A wire feeder's body is live at welding voltage, and its motor must not be. I want the insulating sheet between them, which also closes the back of the feeder's cover to a 12 mm finger.

Origin: the motor's axis on the body's flat back; x forward, z up. The gap between body and motor is 3 mm. The motor has a 32 mm pilot, 3 high, which faces a 46 mm hole in the body, and three insulating bushes 8.9 across at radius 36, at 200°, 270° and 340°. The cover, open toward the sheet, spans x = −86 to 125 outside, with its top at z = 70. Below, an insulating plate ends at z = −72. The cover's top has a slot 21 wide about x = 62, open at the sheet's side. A 19 mm spring cup stands in it, centred 36 from the body's back; the slot between cup and sheet must be closed. The motor's lead crosses the sheet near x = 105, z = −22. 400 a year.

The sheet fills the 3 mm gap, so its thickness is given. I chose acetal, which insulates and cuts cleanly on the laser, but it can't be relied on to fold: it stays stiff and springs back until close to its melting point, near 170 °C, and then softens all at once. Before the sheet is made, its material must change to 3 mm polypropylene, which also insulates and can be cut on the laser, and folds well when hot. The shape stays as drawn.

It covers the cover's whole open side, from x = −86 to 125 and up to z = 70, and stops 0.5 above the plate below. A 32.3 hole passes the motor's pilot, and three 9.2 holes pass the bushes, so no screw touches the live body.

The slot in the cover's top would let a finger in beside the spring cup. A tongue, 19 wide, is bent over at the top edge and reaches 28 from the sheet's motor side, which ends 1.5 short of the cup. Relief slits, 3 wide, run past the bend on both sides, so it folds without tearing the sheet. A 9 mm slit, open at the front edge, lets the lead slide in with its plug already fitted.

The model, in FreeCAD:

```python
"""Motor insulator. Lies upside down: y points down, and z from the motor to the body, whose back is at z = 3. The motor's axis is at x = -180, y = 20.
The tongue fills the cover's slot beside the spring cup; the slit in the sheet's front edge passes the motor's lead."""

import math
import FreeCAD as App
import Part
from FreeCAD import Vector


def polar(radius, angle, centre=(0, 0)):
    return centre[0] + radius * math.cos(math.radians(angle)), centre[1] + radius * math.sin(math.radians(angle))


def outline(corners):
    """The face inside corners (u, v, radius), listed anticlockwise."""
    spans = []
    for before, here, after in zip(corners[-1:] + corners, corners, corners[1:] + corners[:1]):
        corner, radius = Vector(here[0], here[1], 0), here[2]
        a, b = ((Vector(p[0], p[1], 0) - corner).normalize() for p in (before, after))
        turn = abs(b.cross(a).z)
        reach = radius * (1 + a.dot(b)) / turn
        centre = corner + (a + b) * (radius / turn)
        middle = centre - (a + b).normalize() * radius
        spans.append((corner + a * reach, middle, corner + b * reach, radius))
    edges = []
    for (start, middle, end, radius), following in zip(spans, spans[1:] + spans[:1]):
        if radius:
            edges.append(Part.Arc(start, middle, end).toShape())
        edges.append(Part.LineSegment(end, following[0]).toShape())
    return Part.Face(Part.Wire(edges))


FEED_AXIS = (-180, -20)
LEVER_FACE = 5
LEVER_THICK = 16
FEEDER_FRONT = -95
FEEDER_FOOT = -92
INSULATION = 3
HOOD_BACK, HOOD_FRONT, HOOD_TOP = -266, -55, 50  # outside of the feeder's cover
TENSION_AT = (-118, LEVER_FACE + LEVER_THICK / 2)
FEED_MOTOR_SCREWS = [polar(36, angle) for angle in (200, 270, 340)]
FEEDER_MOTOR_HOLES = [(FEED_AXIS[0] + u, FEED_AXIS[1] + v) for u, v in FEED_MOTOR_SCREWS]
CUP = 19

left, right, root, low = TENSION_AT[0] - CUP / 2, TENSION_AT[0] + CUP / 2, 2 * INSULATION - HOOD_TOP, -FEEDER_FOOT - 0.5
relief = lambda x, way: [(x + 3 * way, -HOOD_TOP, 1), (x + 3 * way, root + 3, 1), (x, root + 3, 1), (x, root, 0)][::-way]
slit = [(HOOD_FRONT, 38, 2), (FEEDER_FRONT + 14, 38, 3), (FEEDER_FRONT + 14, 47, 3), (HOOD_FRONT, 47, 2)]
shape = [(HOOD_BACK, -HOOD_TOP, 8), *relief(left, -1), *relief(right, 1), (HOOD_FRONT, -HOOD_TOP, 4), *slit, (HOOD_FRONT, low, 3), (HOOD_BACK, low, 3)]

t = INSULATION
sheet = outline(shape).extrude(Vector(0, 0, t))

# the tongue, bent up on a radius of one thickness
diagonal = math.sqrt(0.5)
outer_start, outer_end = Vector(left, root, 0), Vector(left, root - 2 * t, 2 * t)
inner_start, inner_end = Vector(left, root - t, 2 * t), Vector(left, root, t)
bend = Part.Face(Part.Wire([
    Part.Arc(outer_start, Vector(left, root - 2 * t * diagonal, 2 * t - 2 * t * diagonal), outer_end).toShape(),
    Part.LineSegment(outer_end, inner_start).toShape(),
    Part.Arc(inner_start, Vector(left, root - t * diagonal, 2 * t - t * diagonal), inner_end).toShape(),
    Part.LineSegment(inner_end, outer_start).toShape(),
])).extrude(Vector(CUP, 0, 0))
flange = Part.makeBox(CUP, t, 28 - 2 * t, Vector(left, root - 2 * t, 2 * t))
flange = flange.makeFillet(1, [e for e in flange.Edges if abs(e.CenterOfMass.z - 28) < 1e-6 and abs(e.Length - t) < 1e-6])

holes = [Part.makeCylinder(d / 2, t + 2, Vector(x, -z, -1)) for d, at in ((32.3, [FEED_AXIS]), (9.2, FEEDER_MOTOR_HOLES)) for x, z in at]

result = sheet.multiFuse([bend, flange]).removeSplitter().cut(holes)
Part.show(result)
```
